A car seat frame stands on our fatigue rig on two cross bars, one under each end of its slide rails. Please design the bar.

Measure from the table's centre line. The rails' fixing holes, 11 mm, are 195 mm to each side. An M10 screw comes up through each into a threaded steel block 12 mm thick, which lies on the rail's 3 mm floor. The table has T-slots for M8 nuts at 12.5 mm and every 25 mm beyond, running square to the bar; its edge is at 375 mm. The seat's sides reach out to 240 mm, and the table screws must be reached from above with the seat in place.

When the backrest is pushed, each rail end lifts or presses with up to 2.4 kN, reversing for a million cycles. We need 40 bars a year.

A plain 40 x 40 mm bar of 6061-T6 does this with a saw and a drilling jig; nothing needs milling to shape.

The rail screws enter from below. An 18 mm counterbore, 12 mm deep, hides each M10 head above the table and leaves 28 mm of bar over it. The table screws go in the slots at 262.5 mm, the first with room for a head and key outside the seat's sides. The bar is 570 mm long, which leaves 22.5 mm beyond each of them.

Lifting is the worst case: 2.4 kN × 67.5 mm between rail screw and table screw gives 162 N m. At the counterbored section, with a modulus of about 6,400 mm³, that is 25 MPa, low enough for reversing load in this alloy. Pressing down puts the bar flat on the table.

CAD program (CadQuery, mm):

```python
"""Seat riser."""

import cadquery as cq

SIDES = (-1, 1)
CLEAR = {3: 3.4, 4: 4.5, 5: 5.5, 6: 6.6, 8: 9, 10: 11, 12: 13}

T_PITCH = 25
RISER, RISER_L, SEAT_RAIL_Y = 40, 570, 195  # bars under both ends of the seat rails
RISER_BORES = [(0, s * 10.5 * T_PITCH) for s in SIDES]
RISER_SEATS = [(0, s * SEAT_RAIL_Y) for s in SIDES]

riser = (
    cq.Workplane("XY")
    .box(RISER, RISER_L, RISER, centered=(True, True, False))
    .faces(">Z")
    .workplane(origin=(0, 0, 0))
    .pushPoints(RISER_BORES)
    .hole(CLEAR[8])
    .faces("<Z")
    .workplane(origin=(0, 0, 0))
    .pushPoints(RISER_SEATS)
    .cboreHole(CLEAR[10], 18, 12)
)

result = riser
```
